- Links an air cylinder's rod fork to a crank that swings through 90° and back, 20 times a minute.
- The fork is 20 mm wide over its cheeks, with a 10.2 mm slot and 10.02 mm bores.
- Between the cheeks, the crank carries a lined bush of 10 mm bore, 8 mm long.
- Force: 442 N, reversing.
- On one side a fixed post passes 4.2 mm from the fork's cheek. The other side is open, and the pin goes in from there.
- It has to come out for service without a press. The retainer is a standard 8 mm E-clip, 1 mm thick.
- Dry, dusty, no regular greasing.
- 50 a year.

The post decides the shape: only 4.2 mm is free beyond the fork, so the clip's end must be short and the head goes on the open side. The pin ends 3.5 mm past the cheek, which leaves 0.7 mm.

Within those 3.5 mm lie 0.2 mm of play, a groove 1.1 mm wide and 8 mm in diameter, and 2.2 mm of shoulder with a 0.6 mm chamfer that leads the pin in. The head is 14 mm across and 2.5 mm thick.

The shank is 9.95 mm, a running fit in the bush. Taken as a beam between the cheeks, it sees 17 MPa (442 N x 15.1 mm / 4 / 97 mm³), and the bush carries 5.5 MPa.

303 stainless cuts cleanly and needs no plating that would alter the fit. The pin is turned from bar and parted off in one set-up.

CAD program (build123d, mm):

```python
"""Crank pin."""

from build123d import *

PIN_D = 10
CLEVIS_W = 20


def outline(points, r=0):
    """A closed sketch through (x, y) or (x, y, corner radius); r rounds the other corners."""
    with BuildSketch() as sketch:
        Polygon(*[p[:2] for p in points], align=None)
        for p in points:
            if radius := p[2] if len(p) > 2 else r:
                fillet(sketch.vertices().sort_by_distance((p[0], p[1], 0))[0], radius)
    return sketch.sketch


def turned(points, mode=Mode.ADD):
    """A body of revolution about z, through (radius, z)."""
    revolve(Plane.XZ * outline(points), Axis.Z, mode=mode)


PIN_FIT, PIN_HEAD, CLIP_GROOVE, PIN_PLAY, PIN_TIP = PIN_D - 0.05, (14, 2.5), (8, 1.1), 0.2, 3.5  # groove for DIN 6799
grip = CLEVIS_W

r, groove, end = PIN_FIT / 2, grip + PIN_PLAY, grip + PIN_TIP
with BuildPart() as pin:
    turned([(0, -PIN_HEAD[1]), (PIN_HEAD[0] / 2, -PIN_HEAD[1]), (PIN_HEAD[0] / 2, 0), (r, 0), (r, groove), (CLIP_GROOVE[0] / 2, groove),
            (CLIP_GROOVE[0] / 2, groove + CLIP_GROOVE[1]), (r, groove + CLIP_GROOVE[1]), (r, end - 0.6), (r - 0.6, end), (0, end)])

result = pin.part
```
